Four large wheels carry a sewer inspection crawler through round pipes of 250 to 600 mm, and this is the core on which the rubber tyre is cured. Its inner face, the datum, sits on a hub with a 19.97 mm spigot, 3 mm long, and two M5 x 30 cap screws 32 mm apart; their heads must bear 9.5 mm from the datum. The finished tyre is about 141 mm across at the datum, and the wheel may reach 25 mm outward. Drive torque peaks at 4.5 N m and reverses often, and the crawler skids sideways to steer. Weight is welcome, since grip depends on it. 240 a year, for use in sewage.

Rubber on metal fails by creeping, so the rim gives the bond some mechanical help. I turn the disc from an aluminium billet and mill its notches and screw holes.

The rim is a cone, 120 mm across inside and 108 mm outside over 23 mm, which leans the tread toward a round pipe's wall. In the smallest pipes the outer edge still carries. Skidding could push the rubber down the cone, so a groove with a 109 mm floor, 4 mm wide, holds it. Thirty-two notches of 5.5 mm width and 1.8 mm depth at the inner edge key it against torque. They run out on the cone after about 7 mm.

The disc stays solid at about 0.61 kg, because lightening holes would cost grip and collect dirt. The screws' heads lie in counterbores 13.5 mm deep, out of reach of the wall. The 20 mm bore is 4 mm deep, so the spigot never bottoms.

The model, in build123d:

```python
"""Wheel disc. z runs outward along the axle from the crawler's centre plane; the datum, the disc's inner face, lies at z = 65."""

from build123d import *

CLEAR = {1.6: 1.8, 2: 2.2, 2.5: 2.9, 3: 3.4, 4: 4.5, 5: 5.5}  # ISO 273
LEAD = 0.4  # lead-in chamfer of bores and spigots
HUB_SPIGOT_D = 20
HUB_END = 68
WHEEL_IN, WHEEL_OUT, DISC_IN_D, DISC_OUT_D = 65, 88, 120, 108
WHEEL_SCREW_R, WHEEL_CBORE_D, WHEEL_CENTRE_D = 16, 10, 6
WHEEL_SCREW_SEAT, DISC_RECESS = 74.5, HUB_END + 1
RIM_GROOVE_D, RIM_GROOVE = 109, (76, 80)  # keeps the tyre from creeping off the cone
NOTCHES, NOTCH_D, NOTCH_R = 32, 6, 61.2


def corners(profile):
    """(radius, z) of a turned outline given as (diameter, z), or (diameter, z, chamfer) at a broken corner."""
    points, out = [Vector(p[0] / 2, p[1]) for p in profile], []
    for k, p in enumerate(profile):
        near = (points[k - 1], points[(k + 1) % len(points)])
        out += [points[k] + (q - points[k]).normalized() * p[2] for q in near] if len(p) > 2 else [points[k]]
    return [(p.X, p.Y) for p in out]


def half_section(profile):
    with BuildSketch() as sketch:
        with BuildLine():
            Polyline(*corners(profile), close=True)
        make_face()
    return Plane.XZ * sketch.sketch


def turned(profile):
    with BuildPart() as part:
        revolve(half_section(profile), Axis.Z)
    return part.part


def seat(d, depth):
    """A bore with a lead-in."""
    return turned([(0, 0), (d + 2 * LEAD, 0), (d, -LEAD), (d, -depth), (0, -depth)])


def counterbored(m, head, depth):
    return turned([(0, 0), (head[0], 0), (head[0], -head[1]), (CLEAR[m], -head[1]), (CLEAR[m], -depth), (0, -depth)])


def level(points, z, way=1):
    """Places on a face at height z that looks up (1) or down (-1)."""
    return [Location((x, y, z), (0 if way > 0 else 180, 0, 0)) for x, y in points]


WHEEL_SCREWS = [(-WHEEL_SCREW_R, 0), (WHEEL_SCREW_R, 0)]
rim_at = lambda z: (DISC_IN_D + (DISC_OUT_D - DISC_IN_D) * (z - WHEEL_IN) / (WHEEL_OUT - WHEEL_IN), z)
RIM = [rim_at(WHEEL_IN), rim_at(RIM_GROOVE[0]), *[(RIM_GROOVE_D, z) for z in RIM_GROOVE], rim_at(RIM_GROOVE[1]), rim_at(WHEEL_OUT)]
DISC = [(HUB_SPIGOT_D, WHEEL_IN, LEAD), *RIM, (WHEEL_CENTRE_D, WHEEL_OUT, 0.3), (WHEEL_CENTRE_D, DISC_RECESS), (HUB_SPIGOT_D, DISC_RECESS)]

with BuildPart() as disc:
    revolve(half_section(DISC), Axis.Z)
    with Locations(*level(WHEEL_SCREWS, WHEEL_OUT)):
        add(counterbored(5, (WHEEL_CBORE_D, WHEEL_OUT - WHEEL_SCREW_SEAT), WHEEL_OUT - WHEEL_IN), mode=Mode.SUBTRACT)
        add(seat(WHEEL_CBORE_D, 1), mode=Mode.SUBTRACT)
    with BuildSketch(Plane.XY.offset(WHEEL_IN)):  # notches that key the rubber; they run out on the cone
        with PolarLocations(NOTCH_R, NOTCHES, 180 / NOTCHES):
            Circle(NOTCH_D / 2)
    extrude(amount=WHEEL_OUT - WHEEL_IN, mode=Mode.SUBTRACT)

result = disc.part
```
